- Closes the motor of an air impact wrench and houses its direction and power valves. 2,000 a year; little tooling money.
- Datum: front face on the motor axis; distances rearward and up.
- Body, through a gasket: four M5 screws at ±16.5 across, ±17.5 up. Air arrives 24.5 mm below the axis; spent air returns 21.5 mm below, 9.5 mm to one side.
- Motor ports: 3.5 mm, radius 16.25 mm, 45° either side of the top.
- Motor pin, against turning: 2.5 mm, 15.5 mm up, 4 mm to the same side as the return; it stands 1.75 mm into the cover.
- Direction valve: upright, 17.5 mm back; bush 13.03 × 22 mm, top 14.5 mm up. Fed from below; outlets 6.5 mm up, 45° either side of forward; vent forward, 1.5 mm below the axis.
- Power valve: 21.5 mm below the axis; bush 11.03 mm, from 9.5 to 23.5 mm. Inlet in front, outlet upward at 17.5 mm. Knob 14.5 mm, ending at 37.5 mm.
- A sprung 3 mm ball holds each valve's setting, in the rim of the knob and of the lever's head, which is 15 mm across and reaches 6.2 mm above the direction valve's bush.
- Air pushes both valves outward. A 3 mm cross pin, 26.5 mm back and 25.5 mm below the axis, keeps the power valve in.
- A sheet hanger sits under the upper screws; its tongue keeps the direction valve in, so the tool never runs without it.
- 6.3 bar.

With air passing between four openings and two valves, the question is whether this needs cores. It doesn't: each passage can be drilled or milled from outside. One 5 mm hole from the top joins the two valves. Two slanting 4 mm holes run from the front face to the direction valve's outlets. The vent is a 4 mm hole into a 3 mm deep recess in the face, with a milled channel to the return. So a plain gravity die is enough, in A356-T6, with draft and machined seats.

Even if full pressure covers the whole 38 mm motor bore, it pushes with 0.63 × 1,134 = 714 N, or 180 N a screw. The flange is 5.5 mm thick at the lower screws and 9.5 mm at the upper ones, where the hanger sits.

The bushes are pressed into reamed 13 and 11 mm bores; the lower one stops on a shoulder at 9.5 mm. The balls and springs sit in blind 3.1 mm holes. A rib reaches back 37.5 mm over the knob and shields it.

The model, in CadQuery:

```python
"""Rear cover, built with Z rearward from the front face and Y up. In the names, _Y means across and _Z means up."""

import math
import cadquery as cq

ROOM = 0.6
DRAFT = 1.5
STOCK = 1
SCREW_Y, SCREW_Z, CORNER_R, CROWN, KEEL = 16.5, 17.5, 5.5, 18, 25
SCREWS = [(side * SCREW_Y, level * SCREW_Z) for level in (1, -1) for side in (1, -1)]
CLEAR_D = 5.5
FLANGE_T = 5.5
SPOT = 0.5
SPOT_D = 12
SUPPLY_Z, SUPPLY_D, VENT, WAY_D = -24.5, 5, (9.5, -21.5), 4  # drilled passages
PORT_R = 16.25
PORT_ANGLES = (45, 135)
DOWEL = (4, 15.5)
PIN_D = 3
DOWEL_HOLE = 3
UPPER_T = 9.5
BLOCK_L = 30.5
RIB_L = 37.5
RIB_W = 12
DECK = 14.5
BLOCK, BLOCK_R, BOSS_D, RIDGE_W, RIDGE_TOP = [(9.5, -7), (6, 9.8)], 6, 16.2, 34, 28
VALVE_AT = 17.5
VALVE_BUSH_D = 13
VALVE_BUSH_L = 22
FEED_LEVEL = -8
VENT_LEVEL = -16
SWING = 45
HEAD_D = 15
HEAD_T = 6.2
REGULATOR_Z, KNOB_D, KNOB_T, REGULATOR_PIN_AT, REGULATOR_PIN_DROP = -21.5, 14.5, 6.5, 26.5, 4
REGULATOR_BUSH_D = 11
REGULATOR_BUSH_AT = 9.5
CHAMBER_D = 9
CHAMBER_AT = 5
RECESS_D, RECESS_T = 16, 3  # vent channel in the cover's face
BALL_D = 3
DETENT_BORE = 3.1
DIMPLE_D = 2.2
DETENT_SPRING = dict(wire=0.4, outer=2.8, active_coils=5, free_length=7, fitted_length=5.6)
SINK = BALL_D / 2 - math.sqrt(BALL_D ** 2 - DIMPLE_D ** 2) / 2
LEVER_BALL = cq.Vector(0, DECK + HEAD_T / 2, VALVE_AT - HEAD_D / 2 + SINK - BALL_D / 2)
KNOB_BALL = cq.Vector(0, REGULATOR_Z + KNOB_D / 2 - SINK + BALL_D / 2, RIB_L - KNOB_T / 2)
DETENT_L = BALL_D / 2 + DETENT_SPRING["fitted_length"]


def polar(radius, angle):
    return radius * math.cos(math.radians(angle)), radius * math.sin(math.radians(angle))


def hole(d, depth, at, along=(0, 0, 1), point=0):
    """A hole from a point along a direction; point is the drill's angle, where its cone stays."""
    at, along = cq.Vector(at), cq.Vector(along)
    drill = cq.Workplane(obj=cq.Solid.makeCylinder(d / 2, depth, at, along))
    if point:
        tip = d / 2 / math.tan(math.radians(point / 2))
        drill = drill.union(cq.Workplane(obj=cq.Solid.makeCone(d / 2, 0, tip, at + along * depth, along)))
    return drill


def flange_centres():
    """The four screws, the crown at the top and the keel, which covers the air passages under the motor."""
    return [SCREWS[0], (0, CROWN), SCREWS[1], SCREWS[3], (0, -KEEL), SCREWS[2]]


def flange(radius, z):
    return cq.Workplane("XY", origin=(0, 0, z)).polyline(flange_centres()).close().offset2D(radius)


def ridge(width, y, z):
    """The ridge's outline, 16 high with corners of 4."""
    return cq.Workplane("XY", origin=(0, y, z)).rect(width - 8, 8).offset2D(4)


def cover_casting():
    """The cover as cast, parted behind its flange."""
    parting = FLANGE_T + SPOT
    block = (
        cq.Workplane("XY", origin=(0, 0, 2))
        .polyline(BLOCK + [(-x, y) for x, y in BLOCK[::-1]])
        .close()
        .offset2D(BLOCK_R)
        .extrude(BLOCK_L - 2, taper=DRAFT)
        .faces(">Z")
        .edges()
        .fillet(4.5)
    )
    boss = (
        cq.Workplane("XY", origin=(0, REGULATOR_Z + 6, 2))
        .slot2D(12 + BOSS_D, BOSS_D, 90)
        .extrude(BLOCK_L - 2, taper=1)
    )
    # the corners between the boss and the block, up the side and over its rounded top
    block = (
        block.union(boss)
        .edges()
        .filter(
            lambda e: abs(e.Center().x) < 8.2
            and -13.5 < e.Center().y < -7.5
            and 3 < e.Center().z < BLOCK_L - 0.01
            and e.Length() > 1
        )
        .fillet(2)
    )

    # the thicker upper flange, with a slope down to the lower one
    slope = cq.Workplane("YZ").polyline([(-45, parting - 21), (45, parting + 24), (-45, parting + 24)]).close()
    upper = (
        flange(CORNER_R, parting)
        .extrude(UPPER_T + SPOT - parting, taper=DRAFT)
        .cut(slope.extrude(40, both=True))
    )
    depth = parting + STOCK
    lower = cq.Solid.makeLoft([
        flange(CORNER_R, parting).val(),
        flange(CORNER_R - depth * math.tan(math.radians(DRAFT)), -STOCK).val(),
    ])
    casting = upper.union(cq.Workplane(obj=lower)).edges("|X").fillet(8)

    # the root of the block on the flange
    casting = (
        casting.union(block)
        .edges(cq.selectors.BoxSelector((-16, -29.8, parting - 0.1), (16, 17, UPPER_T + SPOT + 0.1), boundingbox=True))
        .fillet(0.8)
    )

    # the rib over the knob
    rib_slope = cq.Workplane("YZ").polyline([(-22, RIB_L + 10), (28, RIB_L - 10), (28, RIB_L + 10)]).close()
    rib = (
        cq.Workplane("XY", origin=(0, -0.2, VALVE_AT))
        .rect(RIB_W + 1, 2 * DECK + 1)
        .extrude(RIB_L - VALVE_AT, taper=DRAFT)
        .cut(rib_slope.extrude(20, both=True))
        .edges()
        .filter(lambda e: abs(e.Center().x) > 1 and e.Center().z > BLOCK_L and e.Center().y > -10)
        .fillet(3.5)
    )

    # the ridge that guards the hanger
    ridge_foot = cq.Solid.makeLoft([
        ridge(RIDGE_W + rise / 4, RIDGE_TOP - 8 - drop, parting + rise).val()
        for rise, drop in ((0, 0), (-3.5, 7))
    ])
    ridge_top = ridge(RIDGE_W, RIDGE_TOP - 8, parting).extrude(3.2, taper=DRAFT)
    return casting.union(rib).union(cq.Workplane(obj=ridge_foot)).union(ridge_top)


def feed_way(angle):
    """The hole from a motor passage on the cover's face to the reversing bush."""
    start = cq.Vector(*polar(PORT_R - 0.5, angle), 0)
    across, back = polar(VALVE_BUSH_D / 2, 90 - math.copysign(SWING, start.x))
    way = (cq.Vector(across, DECK + FEED_LEVEL, VALVE_AT - back) - start).normalized()
    return WAY_D, 21, start - way * 3, way


COVER_FACE_HOLES = [(WAY_D, VALVE_AT - 4, (0, DECK + VENT_LEVEL)), (SUPPLY_D, CHAMBER_AT + 1, (0, SUPPLY_Z)), (DOWEL_HOLE, 3, DOWEL)]
COVER_CROSS_HOLES = [*map(feed_way, PORT_ANGLES), (PIN_D, 20, (-10, REGULATOR_Z - REGULATOR_PIN_DROP, REGULATOR_PIN_AT), (1, 0, 0)),
                     (DETENT_BORE, DETENT_L + 2, LEVER_BALL + cq.Vector(0, 0, 2), (0, 0, -1)),
                     (DETENT_BORE, DETENT_L + 2, KNOB_BALL - cq.Vector(0, 2, 0), (0, 1, 0))]

cover = (
    cover_casting()
    .cut(cq.Workplane("XY", origin=(0, 0, -5)).box(80, 80, 10))
    .cut(cq.Workplane("XY", origin=(0, DECK + 10, UPPER_T + 20)).box(80, 20, 40))
)
for x, y in SCREWS:
    cover = cover.cut(hole(SPOT_D, BLOCK_L, (x, y, UPPER_T if y > 0 else FLANGE_T)))
    cover = cover.cut(hole(CLEAR_D, UPPER_T, (x, y, 0)))

channel = (
    cq.Workplane("XY", origin=(VENT[0] / 2, VENT[1] / 2, 0))
    .slot2D(math.hypot(*VENT) + WAY_D, WAY_D, math.degrees(math.atan2(VENT[1], VENT[0])))
    .extrude(RECESS_T)
)
cover = cover.cut(cq.Workplane("XY").circle(RECESS_D / 2).extrude(RECESS_T)).cut(channel)

for d, depth, at in COVER_FACE_HOLES:
    cover = cover.cut(hole(d, depth, (*at, 0), point=140))
cover = (
    cover.cut(hole(VALVE_BUSH_D, VALVE_BUSH_L, (0, DECK, VALVE_AT), (0, -1, 0)))
    .cut(hole(SUPPLY_D, DECK - REGULATOR_Z, (0, DECK, VALVE_AT), (0, -1, 0)))
    .cut(hole(KNOB_D + ROOM, RIB_L, (0, REGULATOR_Z, BLOCK_L)))
    .cut(hole(CHAMBER_D, BLOCK_L - CHAMBER_AT, (0, REGULATOR_Z, CHAMBER_AT)))
    .cut(hole(REGULATOR_BUSH_D, BLOCK_L - REGULATOR_BUSH_AT, (0, REGULATOR_Z, REGULATOR_BUSH_AT)))
)
for drilled in COVER_CROSS_HOLES:
    cover = cover.cut(hole(*drilled, point=118))

result = cover
```
